A servo measures its output angle with a potentiometer under the output gear. This small part joins the two shafts.

Heights from the tip of the potentiometer's blade; mm.

- Blade: 1.2 thick, cut from a 3 mm shaft, 3 long, pointing up on the common axis.
- Gear: a pocket 3.72 x 3.05 on the same axis, closed at 4.2 and open downward at -1.7. The part is fixed in it before the gear slides down over the blade.
- A fixed boss ends at -1.8; don't touch it.
- Turns 90 degrees each way against 1 mN m, with no play.
- It must let the shafts be slightly out of line, and may not load the potentiometer sideways or lengthwise.
- Quantity: 100,000 a year.

No play and no side load together call for a spring, so the part is a two-jawed fork. Acetal springs well and slides on the blade. It is moulded lying flat, 3 mm thick and 5.6 mm long.

The back is 3.8 mm wide and presses into the 3.72 mm pocket. The jaws are narrower and stand at least 0.21 mm off the pocket's sides, so they are free to bend. Each is 0.8 mm thick and ends in a round nose. The noses are 0.96 mm apart, so the 1.2 mm blade opens each jaw by 0.12 mm. I estimate a pinch of 1.5 N, still to be tested. Across the blade's width of about 2.7 mm that holds 4 mN m, four times what the potentiometer needs.

The round noses lead the blade in and let it tilt, or slide along its flats. Across the jaws it is not free: each jaw pushes back with 1.5 / 0.12 = 12.5 N/mm, so shafts 0.05 mm out of line that way load the potentiometer sideways with 2 x 12.5 x 0.05 = 1.3 N. The brief allows no side load, so this need is missed. The jaws must be softer: with 0.1 mm off each side they are 0.6 mm thick, and each pushes back with 12.5 x (0.6 / 0.8)^3 = 5.3 N/mm. Opened by 0.18 mm instead of 0.12, each then pinches with 0.95 N, which holds 0.95 x 2.7 = 2.6 mN m, and the side load falls to 2 x 5.3 x 0.05 = 0.5 N. That is less, but still not none. Before the mould is made, the side load that the potentiometer's maker permits must be compared with what is left.

The model, in CadQuery:

```python
"""Potentiometer drive. Lies flat: the jaws' tips are at Y = 0, and the back is toward +Y."""

import cadquery as cq

POT_BLADE_T = 1.2
FORK_W, FORK_T, FORK_L, FORK_BACK = 3.8, 3, 5.6, 0.8
JAW_T, JAW_ROOM, JAW_GRIP, JAW_NOSE_R = 0.8, 0.25, 0.12, 0.5

outside = FORK_W / 2 - JAW_ROOM
inside, nose = outside - JAW_T, POT_BLADE_T / 2 - JAW_GRIP + JAW_NOSE_R

back = (
    cq.Workplane("XY", origin=(0, FORK_L - FORK_BACK, 0))
    .box(FORK_W, FORK_BACK, FORK_T, centered=(True, False, False))
    .edges("|Z")
    .fillet(JAW_ROOM)
)
slot = cq.Workplane("XY").slot2D(2 * (FORK_L - FORK_BACK), 2 * inside, 90).extrude(FORK_T)
noses = (  # round noses lead the blade in and bear on its flats
    cq.Workplane("XY")
    .pushPoints([(-nose, JAW_NOSE_R + 0.1), (nose, JAW_NOSE_R + 0.1)])
    .circle(JAW_NOSE_R)
    .extrude(FORK_T)
)

result = (
    cq.Workplane("XY")
    .box(2 * outside, FORK_L, FORK_T, centered=(True, False, False))
    .union(back)
    .cut(slot)
    .edges("|Z")
    .edges("<Y")
    .chamfer(0.1)
    .union(noses)
)
```
